- Job: the side wall of a small reel that winds up used tape backing; it keeps the rear edge of the coil in line.
- Hub: 40 mm across, with a centring spigot 24 mm in diameter and 3 mm long. In the face around the spigot are three M3 threads on a 33 mm circle.
- Clutch: from behind, a felt washer 26 mm across and 2 mm thick is pressed on the spigot's end. It laps onto the flange around the bore, and rubs there when the reel slips.
- Coil: 120 m of backing, 0.1 mm thick, wound on the hub over a wire clip, whose two legs stand 1.5 mm proud of it.
- The operator should see from behind how full the reel is.
- In the flange's own plane, no other part of the machine comes within 85 mm of the axis.
- Load: the edge of the coil, a few newtons, and a share of the felt's push, which presses the flange onto the hub. Dry room, 40 a year.

The coil sets the diameter. 120 m × 0.1 mm is 12,000 mm² of side area, and around a 40 mm hub that grows to √(40² + 4 × 12,000 / π) = 130 mm. The flange is 136 mm, so 3 mm still stand above a full coil, and 1.5 mm where the clip's legs lift it.

Transparent acrylic lets the operator see the coil through it, and a few newtons ask for nothing stronger. It is laser-cut from 3 mm sheet in one operation, without tooling. The thickness equals the spigot's length, so the spigot ends level with the outside and the clutch felt bears on both. The soft felt takes up the few tenths by which the sheet's thickness varies.

The 24.3 mm bore centres on the spigot, and three 3.4 mm holes take M3 screws with room to spare, so that the screws don't wedge in the brittle sheet. They go in without thread lock, which can crack acrylic.

The model, in FreeCAD:

```python
"""Take-up flange."""

import math
import FreeCAD as App
import Part
from FreeCAD import Vector

DOWN = Vector(0, 0, -1)
ORIGIN = [Vector(0, 0, 0)]


def polar(radius, angle, z=0):
    return Vector(radius * math.cos(math.radians(angle)), radius * math.sin(math.radians(angle)), z)


def bolt_circle(count, diameter, z, start=45):
    return [polar(diameter / 2, start + 360 * k / count, z) for k in range(count)]


CLEARANCE = {3: 3.4, 4: 4.5, 5: 5.5, 6: 6.6, 8: 9}
FLANGE_T = 3
TAKE_UP_D = 136
TAKE_UP_CIRCLE = 33
TAKE_UP_PILOT = 24


def drill(shape, points, way, diameter, depth):
    """Holes into the face that looks along the way."""
    return shape.cut([Part.makeCylinder(diameter / 2, depth, point, -way) for point in points])


def bush(outside, inside, length):
    """A plain ring or tube standing on z = 0."""
    return drill(Part.makeCylinder(outside / 2, length), ORIGIN, DOWN, inside, length)


diameter = TAKE_UP_D
pilot = TAKE_UP_PILOT
holes = bolt_circle(3, TAKE_UP_CIRCLE, 0, 30)
screw = 3

part = bush(diameter, pilot + 0.3, FLANGE_T)
part = drill(part, holes, DOWN, CLEARANCE[screw], FLANGE_T)

result = part
Part.show(result)
```
